- Upper case half of a slide-on 18 V tool battery; 200,000 a year.
- Datum (mm): x from the cells' centre towards the contacts, y from the centreline, z from the underside.
- Tool: deck at z 43, 66 wide; side grooves z 30 to 38, floors at y ±29.3, ending near x -19. Eight 1 mm blades and fins at 6.35 pitch enter at the deck's end, x 20.7.
- Latch: sinks 6; must stop upward at z 42.5. Pad x -54 to -35, 33 wide. Hook x -26.4 to -18, 33 wide. Guide ribs 2 thick at x -30.5, out to y ±18.8.
- Lower case half: end joints at z 16, where lips 1.5 high and 50 wide rise into this part, outer faces at x -55 and 57.5.
- Circuit board: z 24.4 to 26, x ±44, y ±31.5; a bay open to the front, back to x -16.5 and y ±21.5, leaves room for the latch and its guides.
- Side covers: tongues (undersides z 22.5, tips y ±34.5) hold this down; 2.5 screws at x ±28.95, z 19.7.
- A charger's fan draws air up through it.
- 150 N down on deck; 100 N towards +x from hook; 1 m falls; V-0.

The tool joint fixes the outside, so the choices lie in the walls and in how the part is held.

- **Material and process:** PC-ABS V-0 for falls and flame rating, injection moulded with 2 mm walls. Above the beads the sides are 3.5 thick, from z 24 to 30 along the rails and up to the top, z 44.5, beside the latch; the two ears at the deck's end are solid, 4 by 5. These places set the cooling time and may show sink marks. Two side slides form the grooves, beads and screw holes.
- **Rails:** 5 high, cored from above by grooves 1.8 wide and 2.8 deep to avoid a thick lump.
- **Holding down:** a bead on each side reaches y 35.5, so 1.0 lies under the cover's tongue. It runs for 74, broken only at the two screw tabs.
- **Latch:** a strip 2 thick, between the pad's opening and the hook's slot, is the upper stop. The slot's rear edge, 0.25 behind the hook, takes the 100 N. Two channels guide the ribs.
- **Deck:** blade slots are 2.2 wide. Four short vents let the air out. Two cross walls 1.4 thick hang below; one stiffens the deck, the deeper one steers the air.

CAD program (CadQuery, mm):

```python
"""Top housing."""

from math import radians, tan
import cadquery as cq

WALL = 2
DRAFT = 0.7
GAP = 0.15
PITCH = 19.3
NOSE = -56.5
TAIL = 59
SIDE = 36.8
HALF = 37.5
SEAM, COVER_TOP, LEDGE, STEP, RAIL_Z, DECK, CROWN = 16, 24, 30, 32.7, 38, 43, 44.5
TAIL_R = 4
LIP = 1.5
LIP_SET = 1.2
LIP_PLAY = 0.2
LIP_HALF = 25
ROWS = [(6, -57.2, -57.2, -57.1, -50.8, 7, 59.7), (11.5, -56.8, -56.8, -56.7, -50.6, 7, 59.3), (17, -56.4, -56.4, -56.3, -50.3, 7, 58.9), (22.5, -55.8, -55.6, -55.4, -50, 6.5, 58),
        (27.5, -54.7, -54.2, -54, -49, 5.5, 55.1), (32, -53, -51.8, -51.5, -47, 4.5, 50.5), (36, -50.3, -47.4, -47, -42.2, 4, 46.3),
        (39.5, -46.7, -42.5, -41.5, -36, 4, 42.5), (42.5, -42.4, -39.5, -37.8, -30.8, 5, 38.5), (45.5, -37.2, -36.7, -35, -27.3, 6, 34.5)]
SEAM_LINE = [(-53, SEAM, 2), (-48.5, COVER_TOP, 7), (54, COVER_TOP, 6), (56.7, SEAM, 1)]
SHOULDER = [(-25.6, CROWN, 2), (-20.8, RAIL_Z, 20), (-17.3, LEDGE, 1)]  # the tool's rails stop here
TOWER, RAIL, RAIL_END, DECK_END, EAR = 29.3, 33, 23.8, 20.7, 25.3
SLOT_PITCH, SLOT_W, SLOT_X = 6.35, 2.2, 8.7
DIMPLES = [(2.5, 16, 4.6), (2.5, -16, 4.6), (2.5, -22.2, 4.6), (-2.7, 25.5, 3.4), (-2.7, -25.5, 3.4)]
STEP_END, TAG_X, TAG_L, TAG_W, TAG_DEPTH = 51, 37.2, 13.4, 47, 0.5
SCREW_X, SCREW_Z = 1.5 * PITCH, 19.7
CLEAR_D = 2.9
LINING = 34.2
TAB_W, TAB_IN, TAB_LOW = 9, 33, 16.4
APRON_Y, BEAD_Y, BEAD_Z = (33.15, 34.35), 35.5, (20.9, 22.35)
BEAD_RUNS = [(-44, -SCREW_X - TAB_W / 2), (TAB_W / 2 - SCREW_X, SCREW_X - TAB_W / 2), (SCREW_X + TAB_W / 2, 48)]
STROKE, PLAY = 6, 0.25
PAD_FRONT = -54
PAD_BACK = -35
PAD_HALF = (14.9, 16.6)
SILL = 21
HOOK_FRONT = -26.4
HOOK_BACK = -18
BRIDGE = CROWN - WALL
LATCH_LOW = 29.5
GUIDE_X = -30.5
GUIDE_T = 2
GUIDE_Y = 18.8
GUIDE_LOW = LATCH_LOW - STROKE - 0.5
BOARD_Z = 24.4
BOARD_T = 1.6
BAY = (-16.5, 21.5)
BOARD_TOP = BOARD_Z + BOARD_T
CROSS_WALLS = [(BAY[0], BOARD_TOP + 0.5), (-5, DECK - 8)]  # x and lower edge: one sends the cooling air under the board, one stiffens the deck


def outline(corners):
    """A polygon of (u, v) or (u, v, radius)."""
    shape = cq.Sketch().polygon([c[:2] for c in [*corners, corners[0]]])
    for u, v, radius in (c for c in corners if len(c) > 2):
        shape = shape.vertices(cq.NearestToPointSelector((u, v, 0))).fillet(radius).reset()
    return shape


def both_sides(half):
    """Corners on the +y side, and their mirror images."""
    return [*half, *((u, -v, *r) for u, v, *r in reversed(half))]


def box(u0, u1, v0, v1, *radius):
    return [(u0, v0, *radius), (u1, v0, *radius), (u1, v1, *radius), (u0, v1, *radius)]


def prism(corners, plane, start, end, draft=0):
    """An outline drawn from start to end along the plane's normal, narrowing by the draft."""
    return cq.Workplane(plane).workplane(offset=start).placeSketch(outline(corners)).extrude(end - start, taper=draft)


def upright(corners, start, end, draft=DRAFT):
    return prism(corners, "XY", start, end, draft)


def across(corners, half=70):
    return prism(corners, "XZ", -half, half)


def row(tool, pitch, count):
    """Copies of a tool, side by side along y."""
    return cq.Workplane("XY").rarray(1, pitch, 1, count).eachpoint(lambda loc: tool.val().moved(loc))


def knot_points(poles):
    """The points at the knots of a uniform cubic B-spline with clamped ends, and its end tangents."""
    weights = [(1 / 4, 7 / 12, 1 / 6), *[(1 / 6, 2 / 3, 1 / 6)] * (len(poles) - 6), (1 / 6, 7 / 12, 1 / 4)]
    inner = [tuple(sum(w * p[k] for w, p in zip(ws, poles[i:i + 3])) for k in (0, 1)) for i, ws in enumerate(weights, 1)]
    tangents = [tuple(3 * (b[k] - a[k]) for k in (0, 1)) for a, b in (poles[:2], poles[-2:])]
    return [poles[0], *inner, poles[-1]], tangents


def hull(inset):
    sections = []
    for z, *nose, bend, tail in ROWS:
        ridge, flank, corner, side = (x + inset for x in nose)
        y, edge = SIDE - inset - (z - SEAM) * tan(radians(1)), 19 - inset / 2
        poles = both_sides([(side, y), ((corner + side) / 2, y), (corner + (side - corner) / 12, y - 0.4 * bend), (corner, y - bend),
                            (flank, edge + 4), (flank, edge + 1.3), (ridge, edge + 0.3), (ridge, edge - 1.5), (ridge, edge - 5)])
        points, tangents = knot_points(poles)
        end, radius = tail - inset, TAIL_R - inset
        sections.append(
            cq.Workplane("XY", origin=(0, 0, z - 0.6 * inset))
            .spline(points, tangents=tangents, parameters=[float(k) for k in range(len(points))], scale=False)
            .lineTo(end - radius, -y)
            .tangentArcPoint((end, radius - y), relative=False)
            .lineTo(end, y - radius)
            .tangentArcPoint((end - radius, y), relative=False)
            .close()
            .val()
        )
    return cq.Workplane(obj=cq.Solid.makeLoft(sections)).clean()


def top_body(inset=0):
    """The top housing as a solid; with an inset, the room inside it."""
    foot = LEDGE - inset - 0.5
    profile = [(-65, 10), (-65, CROWN - inset), *((x - inset, z - inset, r) for x, z, r in SHOULDER), (65, LEDGE - inset), (65, 10)]
    body = across(profile, TOWER)
    slant = 10 * tan(radians(DRAFT))
    for side, way in (("<Y", -1), (">Y", 1)):
        flank = cq.Solid.extrudeLinear(body.faces(side).val(), cq.Vector(-slant, 10 * way, -slant))
        body = body.union(cq.Workplane(obj=flank))
    body = body.intersect(hull(inset))
    if not inset:
        body = body.edges().filter(lambda e: e.geomType() == "BSPLINE" and e.positionAt(0.5).z > foot).fillet(0.8)
    deck = (
        upright(box(-28, DECK_END - inset, inset - TOWER, TOWER - inset), foot, DECK - inset)
        .faces(">Z").edges(">X").fillet(0.8)
    )
    step = (
        upright(both_sides([(10, TOWER - inset), (45.3 - inset / 2, TOWER - inset, 3 - inset), (STEP_END - inset, 21, 14 - inset)]), foot, STEP - inset)
        .faces(">Z").edges().fillet(0.6)
    )
    return body.union(deck).union(step)


def under_seam():
    return [(-90, -25), (-90, SEAM), *SEAM_LINE, (90, SEAM), (90, -25)]


def pad_plan(grow, back):
    return both_sides([(PAD_FRONT - grow, PAD_HALF[0] + grow, 4 + grow), (back, PAD_HALF[1] + grow)])


def pad_front(low, grow):
    """The U that the pad shows to the front."""
    return [(-PAD_HALF[0] - grow, low, 6), (PAD_HALF[0] + grow, low, 6), (PAD_HALF[0] + 0.8 + grow, 60), (-PAD_HALF[0] - 0.8 - grow, 60)]


def seam_rebate():
    return upright(box(NOSE + LIP_SET, TAIL - LIP_SET, -LIP_HALF - LIP_PLAY, LIP_HALF + LIP_PLAY), SEAM - 1, SEAM + LIP + GAP)


def latch_window():
    return upright(pad_plan(PLAY + 0.3, PAD_BACK + 1.4), SEAM - 1, CROWN + 0.5, 0.6)


def under_bridge():
    """The latch's upper stop, with a lead-in for the hook as it rises again."""
    low = DECK - WALL - 1
    return across([(PAD_BACK, low), (HOOK_FRONT, low), (HOOK_FRONT, BRIDGE + 1), (HOOK_FRONT - 0.9, BRIDGE), (PAD_BACK, BRIDGE)], PAD_HALF[1] + PLAY)


def hook_opening():
    """The hook's way through the deck, widening upwards by the draft."""
    hook = PAD_HALF[1] + PLAY
    low, high = DECK - WALL - 0.2, CROWN + 1
    wires = []
    for z in (low, high):
        grow = (z - low) * tan(radians(DRAFT))
        corners = both_sides([(HOOK_FRONT - PLAY - grow, hook + grow), (HOOK_BACK + 2.3 + grow, hook + grow),
                              (HOOK_BACK + 2.3 + grow, hook - 3 - grow), (HOOK_BACK + PLAY + grow, hook - 3 - grow)])
        wires.append(cq.Wire.makePolygon([cq.Vector(x, y, z) for x, y in corners], close=True))
    return cq.Workplane(obj=cq.Solid.makeLoft(wires))


def top_openings():
    """Most of the openings that are cut into the top housing from above."""
    slot = upright(box(SLOT_X, DECK_END + 2, -SLOT_W / 2, SLOT_W / 2, 0.8), DECK + 0.5, STEP)
    deck_vent = upright(box(-14.5, -7.8, -1.3, 1.3), DECK + 0.5, DECK - WALL - 0.2)
    step_vent = upright(box(STEP_END - 4, STEP_END + 1, -1.5, 1.5), STEP + 0.5, LEDGE)
    return (
        prism(pad_front(SILL, PLAY), "YZ", NOSE - 1, PAD_FRONT + 7)
        .union(hook_opening())
        .union(row(slot, SLOT_PITCH, 8))
        .union(row(deck_vent, 5.7, 4))
        .union(row(step_vent, 5.2, 5))
    )


def apron(start, end):
    """It closes the seam behind a cover, and its bead carries the pack on the cover's tongue."""
    (inner, outer), (low, high) = APRON_Y, BEAD_Z
    section = [(inner, low + 0.6), (inner + 0.5, low), (BEAD_Y - 0.3, low), (BEAD_Y, low + 0.3), (BEAD_Y, high), (outer, high),
               (outer, COVER_TOP), (SIDE, COVER_TOP), (SIDE, CROWN), (inner - 0.25, CROWN)]
    grow = (CROWN - low) * tan(radians(DRAFT))
    return prism(section, "YZ", start - 1, end + 1).intersect(across([(start, low), (end, low), (end + grow, CROWN), (start - grow, CROWN)]))


# rails
rails = (
    prism([(TOWER - 1, RAIL_Z), (RAIL, RAIL_Z + 0.1), (RAIL - 0.1, DECK, 0.6), (TOWER - 1, DECK)], "YZ", -26, RAIL_END + 1)
    .union(upright(box(DECK_END - 1.5, RAIL_END + 1, EAR, TOWER), LEDGE - 0.5, DECK))
    .intersect(upright(box(-30, RAIL_END, 0, HALF), LEDGE - 1.4, CROWN))
    .mirror("XZ", union=True)
)
top = top_body().union(rails).cut(top_body(WALL)).cut(across(under_seam()))

# latch guides, screw tabs, aprons and cross walls
play = PLAY + 0.05  # at the channel's mouth, from which it narrows
guide = (
    upright(box(GUIDE_X - 2.8, GUIDE_X + 2.8, PAD_HALF[1] + 0.4, GUIDE_Y + 1.8), BRIDGE + 0.5, GUIDE_LOW)
    .cut(upright(box(GUIDE_X - GUIDE_T / 2 - play, GUIDE_X + GUIDE_T / 2 + play, 15, GUIDE_Y + play), GUIDE_LOW, BRIDGE + 0.5, 0.6))
)
tab = across([(-TAB_W / 2, TAB_LOW, 3), (TAB_W / 2, TAB_LOW, 3), (TAB_W / 2 + 0.3, CROWN), (-TAB_W / 2 - 0.3, CROWN)])
tabs = (
    tab.translate((-SCREW_X, 0, 0))
    .union(tab.translate((SCREW_X, 0, 0)))
    .intersect(prism([(TAB_IN, TAB_LOW - 1), (LINING, TAB_LOW - 1), (LINING, COVER_TOP), (SIDE, COVER_TOP), (SIDE, CROWN), (TAB_IN - 0.3, CROWN)], "YZ", NOSE, TAIL))
)
for run in BEAD_RUNS:
    tabs = tabs.union(apron(*run))
tabs = tabs.intersect(top_body(WALL / 2))
screws = cq.Workplane("XZ").pushPoints([(-SCREW_X, SCREW_Z), (SCREW_X, SCREW_Z)]).circle(CLEAR_D / 2).extrude(HALF, both=True)
fittings = guide.union(tabs).cut(screws).mirror("XZ", union=True)
for x, low in CROSS_WALLS:
    fittings = fittings.union(upright(box(x - 0.7, x + 0.7, 1.5 - TOWER, TOWER - 1.5), DECK - 1, low, 0.6))
top = top.union(fittings)

top = top.cut(under_bridge()).cut(seam_rebate()).cut(latch_window()).cut(top_openings())

# grooves that core out the rails
groove = upright(box(-23.5, RAIL_END - 1.3, -0.9, 0.9), DECK, DECK - 2.8)
top = top.cut(row(groove, 2 * TOWER + 1.2, 2))

for x, y, d in DIMPLES:
    top = top.cut(cq.Workplane("XY", origin=(x, y, DECK)).circle(d / 2).extrude(-0.8))
top = top.cut(upright(box(TAG_X - TAG_L / 2, TAG_X + TAG_L / 2, -TAG_W / 2, TAG_W / 2, 1), STEP, STEP - TAG_DEPTH, 0))

result = top
```
